Design the seat that carries both the master rail and the drive rack on the front half of a robot track's bed. Datum: the rail's centreline, the top of the beam below, and the rail's outer end.

- Rail: 45 mm wide, base 32.6 mm up, M12 screws from 87.5 mm on, every 105 mm. It needs a straight side reference on its inboard side. The guide blocks clear its base by 9.5 mm.
- Rack: 29 x 29 mm, underside 10.6 mm up, back face 38 mm outboard. M8 screws 47 mm outboard, from 327.5 mm on, every 125 mm; 8 mm dowels on the same line at 515, 1,515 and 2,515 mm. The beam is open under each of these holes.
- Splice face: at 2,765 mm, machined.

The pinion pushes with 7 kN along the rack and 2.7 kN against its back. The teeth are helical, at 19.53 degrees, so it also pushes the rack up or down with 2.5 kN. A block loads the rail with up to 32 kN. The bed is welded and stress-relieved first. 60 a year.

Rail and rack must stay parallel or the mesh will tighten and loosen along the stroke. One piece carries both, and all its seats are cut in one set-up after welding and stress relief.

The pad is S235 flat bar, 88.9 mm wide and 2,760 mm long, ending 5 mm before the splice face. From inboard to outboard its section has:

- a shoulder 5.5 mm above the rail's seat, for the rail's side; it stays 4 mm below the blocks;
- the rail's seat at 32.6 mm, with 26 blind M12 holes threaded 22 mm deep;
- a 22 mm high wall that takes the pinion's push on the rack's back;
- a ledge 19 mm wide at 10.6 mm, under the rack's screws.

The ledge is too thin for blind threads. Its 20 M8 holes and three dowel holes go right through, and tap and reamer run out into the openings in the beam. The rack's toothed side overhangs the ledge by about 10 mm. When the teeth lift the rack with 2.5 kN, 26 mm from its back, the screws, 9 mm from its back, must hold 2.5 x 26 / 9 = 7.2 kN; a single M8 screw of class 8.8, tightened to about 17 kN, does so.

CAD program (build123d, mm):

```python
"""Front rack pad."""

import math
from build123d import *

PITCH = {5: 0.8, 6: 1, 8: 1.25, 10: 1.5, 12: 1.75, 16: 2, 20: 2.5}
DRILL_POINT = 140
SECTION = 2800
RAIL_X = 350
BEAM, BEAM_Z = 152.4, 100
BEAM_TOP = BEAM_Z + BEAM
RAIL_W = 45
RAIL_PITCH = 105
RAIL_HOLES = 52
RAIL_Z = 285
RAIL_END = 35  # the blocks stay on the rails with the buffers crushed flat
RAIL_SCREW_YS = [SECTION + (k + 0.5 - RAIL_HOLES / 2) * RAIL_PITCH for k in range(RAIL_HOLES)]
PAD_W, PAD_SEAT = 63.5, RAIL_Z - BEAM_TOP
PAD_THREAD, PAD_GAP = 22, 5  # the pads stop short of the splice faces
PAD_L, PAD_STARTS = SECTION - RAIL_END - PAD_GAP, [RAIL_END, SECTION + PAD_GAP]
RACK_PAD_W = 88.9
RACK_PAD_H = 38.1
RACK_L = 1000
RACK_COUNT = 5
RACK_START = 300
RACK_BACK = -388
RACK_Z = 263
RACK_HOLE_X = 9
RACK_DOWEL_D = 8
RACK_SCREWS = [(k + 0.5) * RACK_L / 8 for k in range(8)]
RACK_STARTS = [RACK_START + k * RACK_L for k in range(RACK_COUNT)]
RACK_DOWEL_Y = RACK_L / 4


def half_section(points):
    """A profile of (radius, height) points, to be revolved about z."""
    with BuildSketch(Plane.XZ) as profile:
        Polygon(*points, align=None)
    return profile.sketch


def tap_drill(d, pitch=None):
    return round(d - (pitch or PITCH[d]) + 0.01, 1)


def drill_point(d):
    return d / 2 / math.tan(math.radians(DRILL_POINT / 2))


def blind_thread(d, depth):
    """A blind tapped hole from z = 0 down, with the core hole three pitches deeper."""
    core, drilled, point = tap_drill(d) / 2, depth + 3 * PITCH[d], drill_point(tap_drill(d))
    with BuildPart() as hole:
        revolve(half_section([(0, 0), (d / 2, 0), (d / 2, -depth), (core, -depth), (core, -drilled), (0, -drilled - point)]), Axis.Z)
    return hole.part


def rack_pad_holes(start, offsets):
    """Where the rack's holes at these offsets fall on the pad that begins at start."""
    x = RACK_BACK - RACK_HOLE_X + RAIL_X
    return [(x, y + k - start) for y in RACK_STARTS for k in offsets if 0 < y + k - start < PAD_L]


def rail_screws(start, length):
    """Where the rail screws fall on a rail or pad that begins at start."""
    return [y - start for y in RAIL_SCREW_YS if 0 < y - start < length]


start = PAD_STARTS[0]

inner, outer, back, ledge = PAD_W / 2, PAD_W / 2 - RACK_PAD_W, RACK_BACK + RAIL_X, RACK_Z - BEAM_TOP
with BuildPart() as pad:
    with BuildSketch(Plane.XZ):
        Polygon((outer, 0), (inner, 0), (inner, RACK_PAD_H), (RAIL_W / 2, RACK_PAD_H), (RAIL_W / 2, PAD_SEAT), (back, PAD_SEAT), (back, ledge), (outer, ledge), align=None)
    extrude(amount=-PAD_L)
    with Locations(*[(0, y, PAD_SEAT) for y in rail_screws(start, PAD_L)]):
        add(blind_thread(12, PAD_THREAD), mode=Mode.SUBTRACT)
    with Locations(*rack_pad_holes(start, RACK_SCREWS)):
        Hole(4)
    with Locations(*rack_pad_holes(start, [RACK_DOWEL_Y])):
        Hole(RACK_DOWEL_D / 2)

result = pad.part
```
